Parents switch a toddler's toy between off, quiet and loud with a sliding button in its side wall. The switch itself is bought; you design the button that sits on its lever.

Datum is the switch's front face, on the lever's middle position. The lever is 3 x 3 mm, stands out 4.8 mm and moves 3 mm either way. The wall's inner face is 2.2 mm out and its outer face 4.4 mm. It has a slot 21 mm long and 7.4 mm high with round ends. No gap should open into the toy in any position.

Two body shells meet at the slot's middle, so the button can be laid in before they close. If a child gets hold of it, it must stay in under a 90 N pull. Yearly need is 100,000, one a toy.

Covering the slot at both ends of travel decides the flange. The slot reaches 10.5 mm from its middle. The button moves 3 mm, so the flange must reach at least 13.5 mm; it is 28 mm long and still overlaps by 0.5 mm. At 10 mm high and 1.5 mm thick it fits behind the wall with 0.5 mm to spare.

The same flange keeps the button in. Along its two long sides a 90 N pull shears 2 x 14.4 x 1.5 = 43 mm², which is 2.1 MPa.

The part you push is 14.4 x 7 mm, free in the slot by 0.2 mm above and below. It stands about 3.5 mm proud, with three small ridges for grip. A 3.25 mm square socket takes the lever, and a pocket on each side of it keeps the ABS from sinking. All recesses open to the back, so the mould opens straight.

The travel decides its length. A button of 15 mm would reach 7.5 + 3 = 10.5 mm at the end of travel, which is just the slot's end, and with the play in the socket it would strike the wall a little before the lever is home. At 14.4 mm it reaches 7.2 + 3 = 10.2 mm, which leaves 0.3 mm at each end; the socket's play of 0.125 mm takes less than half of that.

The part in build123d (millimetres):

```python
"""Power cap."""

import math
from functools import cache
from build123d import *

DRAFT, LEAST = 1.0, 0.55  # degrees: outside faces; ribs and bores
POWER_STEP = 3
CUT = Mode.SUBTRACT


def rounded(w, h, r=0, x=0, y=0, grow=0, angle=0):
    with BuildSketch() as sketch:
        with Locations((x, y)):
            if r and r + grow > 0:
                RectangleRounded(w + 2 * grow, h + 2 * grow, r + grow, rotation=angle)
            else:
                Rectangle(w + 2 * grow, h + 2 * grow, rotation=angle)
    return sketch.sketch


def drafted(sketch, z0, z1, angle=DRAFT, edge=0, on=Plane.XY):
    """The sketch at z0, extruded to z1 and narrowing by the draft angle; edge rounds the far end."""
    way, solids = math.copysign(1, z1 - z0), []
    for face in sketch.faces():
        with BuildPart() as body:
            extrude(Plane.XY.offset(z0) * face, abs(z1 - z0), dir=(0, 0, way))
            if angle:
                draft(body.faces().filter_by(Plane.XY, reverse=True), Plane((0, 0, z0), z_dir=(0, 0, way)), angle)
            if edge:
                fillet(body.edges().group_by(Axis.Z)[-1 if way > 0 else 0], edge)
        solids.append(on * body.solid())
    return solids


def pad(sketch, z0, z1, angle=DRAFT, edge=0, on=Plane.XY, mode=Mode.ADD):
    add(drafted(sketch, z0, z1, angle, edge, on), mode=mode)


def pocket(sketch, mouth, floor, angle=LEAST, edge=0, on=Plane.XY):
    pad(sketch, mouth, floor, angle, edge, on, CUT)


@cache
def make_power_cap():
    """X runs along the slot and Z out through the wall; Z = 0 is the flange's back, 0.2 mm in front of the switch's face."""
    with BuildPart() as cap:
        pad(rounded(15 + 4 * POWER_STEP + 1, 10, 2), 0, 1.5, 0)
        pad(rounded(14.4, 7, 3.4), 1.5, 7.2, 2, 1.2)  # stops 0.3 short of the slot's end when the lever is home
        pad(Sketch([rounded(1.2, 4, 0.5, 3 * k).face() for k in (-1, 0, 1)]), 7.2, 7.7, 10)
        pocket(rounded(3.25, 3.25) + rounded(2.4, 3.4, 1.1, -4.1) + rounded(2.4, 3.4, 1.1, 4.1), 0, 5.4)
    return cap.part


result = make_power_cap()
```
